This panel closes the lower tier of a delivery robot's plastic shell and forms the floor of its scanner slot; it gets wiped often and 400 are made a year. From the middle of the shell's front at the panel's top face, the lower wall is 360 mm wide outside, 3 mm thick, has R20 front corners and ends 1.5 mm below that face. A 3 mm core wall stands on the panel, its front face 104 mm back over the middle 80 mm, then slanting to the side walls' inner faces, ±177 mm, at 244 mm back; a 56 mm wide tab on it passes down through the panel. A 44 mm scanner head rises 63 mm back, and its body's top lies 5 mm below the datum face.

The scanner's body leaves only 5 mm of depth, so a flat 3 mm panel fits with 2 mm to spare. ABS cements to the shell's other walls with solvent and takes paint, and routing needs no mould.

The joint to the lower wall is a rebate, 3 mm wide and 1.5 mm deep, along the front and sides of the underside. The wall's edge stands in it, which locates the panel and gives the cement two faces. From above only a clean edge shows.

At the back the outline follows the core wall's rear face, so the wall's flanks have their full 3 mm to stand on almost to the ends. A notch 63 mm wide takes the 56 mm tab; the extra 7 mm is for the R3.5 corners a router leaves. The scanner's hole is 47 mm, 1.5 mm clear all round, so the shell can be lowered over the head without touching it.

The model, in build123d:

```python
"""Slot floor.

The origin lies in the top face, on the middle line, 262 mm behind the shell's front; y runs rearward and z up.
"""

import math
from build123d import *

WIDTH = 360
FRONT = -262
SIDE = WIDTH / 2
CORNER_R = 20
NOSE_Y, NOSE_HALF, SLOT_END = -158, 40, -18
SKIN = 3
CORE_TAB = 56
REBATE = 1.5
ROUTED_R = 3.5
IN_SIDE = SIDE - SKIN
LIDAR_Y = FRONT + 63
LIDAR_HEAD = 44


def holes(plane, places, d, depth):
    """Cuts round holes that reach depth to each side of a plane."""
    with Locations(plane), Locations(*places):
        Cylinder(d / 2, 2 * depth, mode=Mode.SUBTRACT)


def core_line(inset=0):
    """The core wall's face in plan, from one side wall to the other, or a line that lies inset behind it."""
    slope = math.atan2(SLOT_END - NOSE_Y, IN_SIDE - NOSE_HALF)
    nose = (NOSE_HALF - inset * math.tan(slope / 2), NOSE_Y + inset)
    end = (IN_SIDE, SLOT_END + inset / math.cos(slope))
    return [(-end[0], end[1]), (-nose[0], nose[1]), nose, end]


def slot_plan(inset, corner):
    """The plan of the slot's floor or ceiling, inset from the shell's outside, with a notch for the core wall's tab."""
    *_, nose, end = core_line(SKIN)
    heel = (end[0] - (end[1] - SLOT_END) * (end[0] - nose[0]) / (end[1] - nose[1]), SLOT_END)
    half = [(SIDE - inset, FRONT + inset), (SIDE - inset, SLOT_END), heel, nose]
    with BuildSketch() as plan:
        Polygon(*half, *((-x, y) for x, y in reversed(half)), align=None)
        fillet(plan.vertices().group_by(Axis.Y)[1], ROUTED_R)
        if corner:
            fillet(plan.vertices().group_by(Axis.Y)[0], corner - inset)
        with Locations((0, NOSE_Y)):
            RectangleRounded(CORE_TAB + 2 * ROUTED_R, 3 * SKIN, ROUTED_R, align=(Align.CENTER, Align.MIN), mode=Mode.SUBTRACT)
    return plan.sketch


with BuildPart() as floor:
    extrude(slot_plan(0, CORNER_R), amount=REBATE - SKIN)
    extrude(slot_plan(SKIN, CORNER_R), amount=-SKIN)
    holes(Plane.XY, [(0, LIDAR_Y)], LIDAR_HEAD + 3, SKIN)

result = floor.part
```
